Please design the ring that fixes a robot arm's turning bearing to its base. Measure up from the deck's upper face and out from the arm's axis; 0° is toward the table.

The bearing is a crossed roller type, 60 x 76 x 8 mm, and its outer ring must be clamped. The deck is 6 mm thick with a 71 mm hole. A hub, 64 mm in diameter, turns above the bearing and widens to 70 mm from 11.5 mm up, and a belt runs 15.5 mm above the deck.

The ring also ends the arm's swing. A 10 mm steel post turns with the arm on radius 58, its lower end 3 mm above the deck. It stands at 20° in mid-swing and must be stopped 93° to either side. I estimate the blow at 550 N.

A sensor barrel, 4 mm thick and 15 long, is held at radius 45 and 300°, its tip 20 mm up. The arm tilts the bearing with 17 N m. Ten a year.

Clamp, stops and sensor holder fit in one ring. It is printed solid in PETG, and the bearing's seat is then bored to size, 0.08 mm under the ring's 76 for a press fit.

The seat is 7.9 mm deep from below, under a 3.1 mm lip with a 71 mm bore. Deck and lip clamp the outer ring between them, while the 64 mm hub turns free. In a seat as deep as the bearing is wide they would only touch it: the bolts would pull the wall onto the deck and leave the bearing without squeeze. So the seat is 0.1 mm shallower than a full 8 mm bearing, and the lip presses on the ring before the wall meets the deck. The bearing is measured before the seat is bored; if it is narrower, the seat is bored shallower by as much. The height is 11 mm, 4.5 below the belt and 0.5 below the hub's 70 mm flange. Should the bolts leave the wall 0.1 mm off the deck, 0.4 remains under the flange.

The rim is 104 mm across and passes the post with 1 mm to spare. Six countersunk M4 bolts at radius 45 fit in the 14 mm wall. Tilting loads each with about 2 x 17000 / (6 x 45) = 126 N.

Two lugs stand 11 mm out from the rim, 20 mm wide with 5 mm root fillets. They overlap the post by 8 mm in height. The 550 N acts 6 mm outside the rim and bends the lug with 4.5 MPa; as it is a blow, that needs a test.

The sensor is glued into a 4.2 mm hole, with its tip 20 mm up.

CAD program (CadQuery, mm):

```python
"""Bearing housing. The two lugs on its rim are the base's hard stops. The deck's upper face is at z = 56"""

from math import hypot
import cadquery as cq

M4 = 4
M4_FREE = 4.5
LEAD_IN = 0.6
PUSH_FIT = 0.2
CORNER_R = 3
SEAT_GRIP = 0.08
SENSOR_D = 4
BASE_T = 5
LUG_TURN = 30
PILLAR = 45
DECK_Z, DECK_T, DECK_BORE = BASE_T + PILLAR, 6, 71
SLEW_OD = 76
SLEW_W = 8
SEAT_SQUEEZE = 0.1  # the seat is so much shallower than the bearing's measured width, so that lip and deck clamp the outer ring
SLEW_Z = DECK_Z + DECK_T
HOUSING_D, HOUSING_H, HOUSING_CIRCLE, HOUSING_SCREWS, BASE_SENSOR_TURN = 104, 11, 45, 6, 300
BASE_SWING = 90  # each way from mid-swing
BASE_OVERRUN = 3
BASE_STOP_CIRCLE = 58
BASE_STOP_TURN = 20
BASE_STOP_D = 10
BASE_STOP_LUG = 20
SENSOR_HOLE = SENSOR_D + PUSH_FIT
BOTH = (-1, 1)


def from_axis(edge):
    return hypot(edge.Center().x, edge.Center().y)


top, reach = SLEW_Z + HOUSING_H, BASE_STOP_CIRCLE + BASE_STOP_D / 2
seat_d = SLEW_OD - SEAT_GRIP

# rim with its two stop lugs
base = cq.Workplane("XY", origin=(0, 0, SLEW_Z))
housing = base.circle(HOUSING_D / 2).extrude(HOUSING_H)
for s in BOTH:
    lug = (
        base.center(reach / 2, s * (BASE_STOP_D + BASE_STOP_LUG) / 2)
        .rect(reach, BASE_STOP_LUG)
        .extrude(HOUSING_H)
        .rotate((0, 0, 0), (0, 0, 1), BASE_STOP_TURN + s * (BASE_SWING + BASE_OVERRUN))
    )
    housing = housing.union(lug)
housing = housing.edges("|Z").filter(lambda e: from_axis(e) > reach).fillet(CORNER_R)
housing = (
    housing.edges("|Z")
    .filter(lambda e: from_axis(e) < HOUSING_D / 2 + 0.01 and abs(e.Center().y) > 1)
    .fillet(BASE_STOP_D / 2)
)

# bore, and the bearing's seat from below
housing = (
    housing.faces(">Z").workplane(origin=(0, 0, top)).hole(DECK_BORE)
    .faces("<Z").workplane(origin=(0, 0, SLEW_Z)).hole(seat_d, SLEW_W - SEAT_SQUEEZE)
)
housing = (
    housing.faces("<Z").edges("%CIRCLE")
    .filter(lambda e: abs(e.radius() - seat_d / 2) < 0.01)
    .chamfer(LEAD_IN)
)

# ISO 10642 countersunk screws, and the base's sensor
housing = (
    housing.faces(">Z").workplane(origin=(0, 0, top))
    .polarArray(HOUSING_CIRCLE, LUG_TURN, 360, HOUSING_SCREWS)
    .cskHole(M4_FREE, 2.24 * M4, 90)
    .faces(">Z").workplane(origin=(0, 0, top))
    .polarArray(HOUSING_CIRCLE, BASE_SENSOR_TURN, 360, 1)
    .hole(SENSOR_HOLE)
)

result = housing
```
